A 47 kg floor robot that is pushed backward must come to rest on a foot at its rear, which rides 5 mm above the level floor and otherwise carries nothing. The foot sits on a fixed steel leg of 22 mm diameter: measured up from the floor, the leg's shoulder faces down at 29 mm, a 13.9 mm spigot runs from there to 17 mm, and an M8 screw holds a 16 mm washer, 1.6 mm thick, against the spigot's end, its 13 mm head reaching down to 7.4 mm. The robot tips over the foot's rear edge, which must touch at least 13 mm behind the leg's axis; the foot takes 610 N upward and 286 N of drag, must ride up 10 mm steps in reverse, and has 25 mm of room round the axis before the castors strike it, with 1,000 needed a year.

The foot has to slide on floors and over step edges without marking them, so it is acetal, turned from black rod. It is 40 mm across and 24 mm high, which fills the height from 5 mm above the floor to the leg's shoulder.

The flat sole ends at 14 mm radius, 1 mm beyond the tipping line asked for. From there a bevel runs out 6 mm and up 5.5 mm, to 10.5 mm above the floor, so a 10 mm edge meets a slope and not a wall.

The 14 mm bore fits the spigot. Below it a 17 mm pocket takes washer and screw head, which stays 2.4 mm inside the sole. The pocket is 12.1 mm deep, so 11.9 mm of acetal sits on a 12 mm spigot: the screw clamps steel on steel, and the plastic cannot creep and loosen it. The 610 N go into the shoulder over about 170 mm², a mean of 3.6 MPa.

CAD program (OpenSCAD, mm):

```openscad
// Anti-tip glide. z = 0 is its sole. It bears on the leg's shoulder; the screw's washer seats on the spigot, and only keeps it on.

$fn = 96;

LEAD_IN = 0.5;
BASE_Z = 88;
LEG_L = 71;
GLIDE_GAP = 5;
GLIDE_D = 40;
GLIDE_H = 24;
GLIDE_RAMP = [6, 5.5];  // run and rise of the bevel that takes it over a step
GLIDE_BORE = 14;
GLIDE_POCKET = 17;
GLIDE_PLAY = 0.1;
LEG_Z = BASE_Z - LEG_L;
GLIDE_POCKET_DEEP = LEG_Z + GLIDE_PLAY - GLIDE_GAP;

module glide() {
    run = GLIDE_RAMP[0];
    rise = GLIDE_RAMP[1];
    r = GLIDE_D / 2;
    bore = GLIDE_BORE / 2;
    pocket = GLIDE_POCKET / 2;

    // A closed outline of (r, z) corners, to be turned about z.
    rotate_extrude()
        polygon([
            [pocket, 0],
            [r - run, 0],
            [r, rise],
            [r, GLIDE_H - LEAD_IN],
            [r - LEAD_IN, GLIDE_H],
            [bore + LEAD_IN, GLIDE_H],
            [bore, GLIDE_H - LEAD_IN],
            [bore, GLIDE_POCKET_DEEP],
            [pocket, GLIDE_POCKET_DEEP]
        ]);
}

glide();
```
